A toothed belt pulley sits on a reducer's shaft. Its free end needs support, from a plate that is also one wall of the pulley's housing. Datum: the pulley's axis and the middle of the belt.
- Bearing: 6908, 62 mm outside, 12 mm wide, starting 45 mm from the belt's middle. The reducer locates the pulley endwise, so the outer ring must be free to slide.
- The housing's base lies 70 mm below the axis, its lid 72 mm above. Both have holes for M8 screws, 42 mm either side of the axis and 55 mm from the belt's middle.
- Room: 130 mm along the belt, 25 mm thick.
- The bearing takes about 1.1 kN from the belt at the drive's peak.
- The bearing goes in from the belt side. Twenty a year.

Load is not the problem here: 1.1 kN on a seat 62 x 12 mm is 1.5 MPa. Position is, since the axis must line up with the reducer in the opposite wall. So the plate is milled all round from 6061-T6, and its lower edge is the reference for the bore, 70 mm above it.

It measures 110 x 142 x 20 mm. The thickness puts the screw line 10 mm in, as the base and lid ask, and leaves 6 mm of metal on each side of an M8 thread. Two such threads, 18 mm deep, enter each of the lower and upper edges.

The seat is a plain 62 mm H7 bore right through, with no shoulder, so the ring can slide. A 0.5 mm lead-in on the belt side starts the bearing square. At its narrowest, 24 mm remains beside the bore.

The part in CadQuery (millimetres):

```python
"""Bearing cheek. The pulley's axis is z, x runs along the belt and y is up; z = 0 is the outer face, 65 mm from the belt's middle, and z = 20 faces the belt."""

import math
import cadquery as cq

PITCH = {4: 0.7, 5: 0.8, 6: 1, 8: 1.25, 10: 1.5, 12: 1.75, 14: 2, 16: 2}
DRILL_POINT = 118
LEAD_IN = 0.5

SUPPORT_OD = 62
CHEEK_T = 20
CHEEK_W = 110
CHEEK_H = 142
CHEEK_AXIS = 70
CHEEK_SCREW = 42


def tap_drill(m):
    d = m - PITCH[m]
    return math.ceil(d * 10 - 0.01) / 10 if m < 12 else math.floor(d * 10 + 0.01) / 10


def pilot_depth(m, depth):
    return depth + 3 * PITCH[m]


def blind(m, at, way, depth):
    """A blind thread that opens towards y * way. Threads are plain, at their major diameter."""
    r, pilot = tap_drill(m) / 2, pilot_depth(m, depth)
    tip = pilot + r / math.tan(math.radians(DRILL_POINT / 2))
    return (
        cq.Workplane("XY", origin=at)
        .polyline([
            (0, 0),
            (m / 2, 0),
            (m / 2, -way * depth),
            (r, -way * depth),
            (r, -way * pilot),
            (0, -way * tip),
        ])
        .close()
        .revolve(360, (0, 0), (0, 1))
    )


cheek = (
    cq.Workplane("XY")
    .center(0, CHEEK_H / 2 - CHEEK_AXIS)
    .rect(CHEEK_W, CHEEK_H)
    .extrude(CHEEK_T)
)

# An H7 bore for the bearing, with its lead-in at z = t.
cheek = (
    cheek.cut(cq.Workplane("XY").circle(SUPPORT_OD / 2).extrude(CHEEK_T))
    .faces(">Z")
    .edges("%CIRCLE")
    .chamfer(LEAD_IN)
)

for y, way in ((-CHEEK_AXIS, -1), (CHEEK_H - CHEEK_AXIS, 1)):
    for x in (CHEEK_SCREW, -CHEEK_SCREW):
        cheek = cheek.cut(blind(8, (x, y, CHEEK_T / 2), way, 18))

result = cheek
```
